A scanner looks out of a slot round a robot's waist. At the front left corner an upright post bridges the slot, and this part holds the post's foot and covers the body's corner. Datum: the post's axis, at the level of the body's flat top.

- Post: a pin 9.9 mm across and 2.8 mm long, under a 14 mm shoulder.
- The axis stands 1.6 mm ahead of the body's front face, so the body cannot carry it.
- That front face is swept back and points 27° outboard. The side face is 25 mm outboard. Both lean inward by 1° going up.
- Two M3 screws, 26 mm below the datum: one 9 mm inboard and 10 mm ahead, pointing 18° outboard; one in the side face, 47 mm behind.
- It may rise 4 mm into the slot at most.
- Visible, knocked and splashed. 500 a year.

The post stands just off the body's edge, so the cap has to reach forward and make a floor under it. It is a hollow corner in ABS, injection moulded with 3 mm walls. The walls lean by 1° like the body, which is also the draft that the mould needs.

The top plate lies on the body and rises 3 mm into the slot. A 10 mm hole in it takes the pin, and the post's shoulder rests on top. A flat front wall would pass only 6.4 mm ahead of the axis. That would leave 1.4 mm of plastic before the pin, and the 2 mm round on the edge would thin it to nothing at the top; a knock on the post could split it. So the wall swells forward by 1.9 mm ahead of the post, which leaves 3.3 mm, and 1.3 mm at the very top. The swelling runs down to the cap's lower edge, so that the mould still opens upward, and the inside follows it, so that the wall stays 3 mm thick. It starts beside the front screw, whose head keeps its flat seat. The shoulder ends 1.3 mm behind the face.

To pass in front of the post, the front wall points 18° outboard where the body's face points 27°. That leaves a wedge-shaped gap behind the front screw, and tightening would pull the wall in. Two ribs, 1.6 mm thick at the top plate and 1 mm at their foot, stand beside the screw and bear on the body. The side wall lies against the body and needs none. The cap is 41 mm high and narrows downward. The screw holes are drilled in a jig, so the mould needs no side slides.

The part in CadQuery (millimetres):

```python
"""Left lower cap, drawn in the robot's place: x to its left, y rearward, z up from the floor. The brief's datum is at (184, -235, 270)."""

import math
import cadquery as cq

X = cq.Vector(1, 0, 0)
Z = cq.Vector(0, 0, 1)
WALL = 3
DRAFT = 0.0175  # 1 degree
INSIDE_ROUND = WALL / 2  # where two moulded walls meet
CLEARANCE = {3: 3.4, 4: 4.5, 4.2: 4.6, 5: 5.5, 6: 6.6, 8: 9}
BODY_Z = 188
SLOT_Z = 270
BASE_HALF, BASE_REAR, NOSE_APEX, NOSE_CORNER = 211, 253, -329, -222
BASE_PLAN = [(0, NOSE_APEX, 355), (BASE_HALF, NOSE_CORNER, 40), (BASE_HALF, BASE_REAR, 16)]
BODY_SET_IN = 0.8
POST_AT = (184, -235)
POST_PIN = 10
POST_SWELL = [(-7.5, 0, 6), (0, 2.4, 10), (7.5, 0, 6)]  # corners along the front wall from the post, ahead of the wall, and their radius
LOWER_CAP_PLAN = [(122, -263.7), (213.3, -233.7, 12), (213.3, -150), (122, -150)]
LOWER_CAP_Z = 232
CAP_SCREW_Z = (244, 346)


def outline(corners, z=0):
    """A closed wire through corners (u, v) or (u, v, radius)."""
    points, ends = [cq.Vector(c[0], c[1]) for c in corners], []
    for i, p in enumerate(points):
        radius = corners[i][2] if len(corners[i]) > 2 else 0
        a, b = (points[i - 1] - p).normalized(), (points[(i + 1) % len(points)] - p).normalized()
        half = math.acos(max(-1, min(1, a.dot(b)))) / 2
        reach = radius / math.tan(half)
        middle = p + (a + b).normalized() * (radius / math.sin(half) - radius) if radius else None
        ends.append((p + a * reach, middle, p + b * reach))
    wire = cq.Workplane("XY", origin=(0, 0, z)).moveTo(ends[0][0].x, ends[0][0].y)
    for i, (start, middle, end) in enumerate(ends):
        if i:
            wire = wire.lineTo(start.x, start.y)
        if middle is not None:
            wire = wire.threePointArc((middle.x, middle.y), (end.x, end.y))
    return wire.close().val()


def inset(corners, by):
    """An anticlockwise outline moved inward; its arcs keep their centres."""
    out = []
    for i, c in enumerate(corners):
        p, before, after = (cq.Vector(*k[:2]) for k in (c, corners[i - 1], corners[(i + 1) % len(corners)]))
        a, b = (p - before).normalized(), (after - p).normalized()
        q = p + cq.Vector(-a.y - b.y, a.x + b.x) * (by / (1 + a.dot(b)))
        out.append((q.x, q.y, max(c[2] - math.copysign(1, a.cross(b).z) * by, 0.5) if len(c) > 2 and c[2] else 0))
    return out


def both_sides(half):
    """A symmetric outline from its +x half."""
    return [*half, *[(-c[0], *c[1:]) for c in half[::-1] if c[0]]]


def centred(wide, high):
    u, v = wide / 2, high / 2
    return [(-u, -v), (u, -v), (u, v), (-u, v)]


def drafted(corners, base, levels, slope, by=0):
    """A drafted extrusion between two levels: the outline holds at the base level and moves in by slope for each mm above it."""
    return cq.Solid.makeLoft([outline(inset(corners, by + (z - base) * slope), z) for z in levels], True)


BASE = both_sides(BASE_PLAN)


def on_wall(point, normal, z):
    """A place on a drafted wall whose plan passes through the point at the base level."""
    p = cq.Vector(*point) - normal * ((z - BODY_Z) * DRAFT) + Z * z
    return cq.Plane(p, Z.cross(normal), normal + Z * DRAFT)


CAP_NORMAL = (cq.Vector(*LOWER_CAP_PLAN[1][:2]) - cq.Vector(*LOWER_CAP_PLAN[0])).cross(Z).normalized()
CAP_FRONT = cq.Vector(*LOWER_CAP_PLAN[0]) + Z.cross(CAP_NORMAL) * 56
LOWER_CAP_SCREWS = [
    on_wall((CAP_FRONT.x, CAP_FRONT.y), CAP_NORMAL, CAP_SCREW_Z[0]),
    on_wall((LOWER_CAP_PLAN[1][0], -188), X, CAP_SCREW_Z[0]),
]


def band_form(by=0, top=200):
    return drafted(BASE, BODY_Z, (130, top), DRAFT, by)


def swollen_plan():
    """The cap's plan, with the front wall swelling forward ahead of the post."""
    start, along = cq.Vector(*LOWER_CAP_PLAN[0]), Z.cross(CAP_NORMAL)
    foot = start + along * (cq.Vector(*POST_AT) - start).dot(along)
    swell = [(foot + along * u + CAP_NORMAL * v, r) for u, v, r in POST_SWELL]
    return [LOWER_CAP_PLAN[0], *[(p.x, p.y, r) for p, r in swell], *LOWER_CAP_PLAN[1:]]


def lower_cap_form(by=0):
    levels = (LOWER_CAP_Z - 20, SLOT_Z + WALL - min(by, WALL - 0.1))
    return cq.Workplane(obj=drafted(swollen_plan(), BODY_Z, levels, DRAFT, by))


def lower_cap_keep():
    """The part of the corner that the cap covers: it narrows downward."""
    return cq.Solid.makeLoft([outline([(x, -290), (250, -290), (250, y), (186, y), (x, -226 + (x - 146) / 3)], z)
                              for x, y, z in ((169, -179, LOWER_CAP_Z), (128, -171, 305))], True)


part = lower_cap_form().faces(">Z").edges().fillet(2)
hollow = lower_cap_form(WALL).faces(">Z").edges().fillet(INSIDE_ROUND)
part = part.cut(hollow)

along = Z.cross(CAP_NORMAL)
for step in (-4.5, 4.5):  # two ribs beside the front screw bear on the body
    place = cq.Location(cq.Plane(CAP_FRONT + along * step, along, Z))
    rib = drafted(centred(1.6, 24), SLOT_Z, (CAP_SCREW_Z[0] - 6, SLOT_Z + 1), -DRAFT * 0.55).moved(place)
    part = part.union(
        cq.Workplane(obj=rib)
        .intersect(lower_cap_form(1))
        .cut(band_form(BODY_SET_IN - 0.03, SLOT_Z + WALL))
    )

part = part.intersect(lower_cap_keep())

# clears the inside round too
part = part.cut(
    cq.Workplane("XY", origin=(*POST_AT, SLOT_Z - 1)).circle(POST_PIN / 2).extrude(WALL + 1.5)
)

for screw in LOWER_CAP_SCREWS:
    part = part.cut(
        cq.Workplane(screw).workplane(offset=-5).circle(CLEARANCE[3] / 2).extrude(5.5)
    )

result = part
```
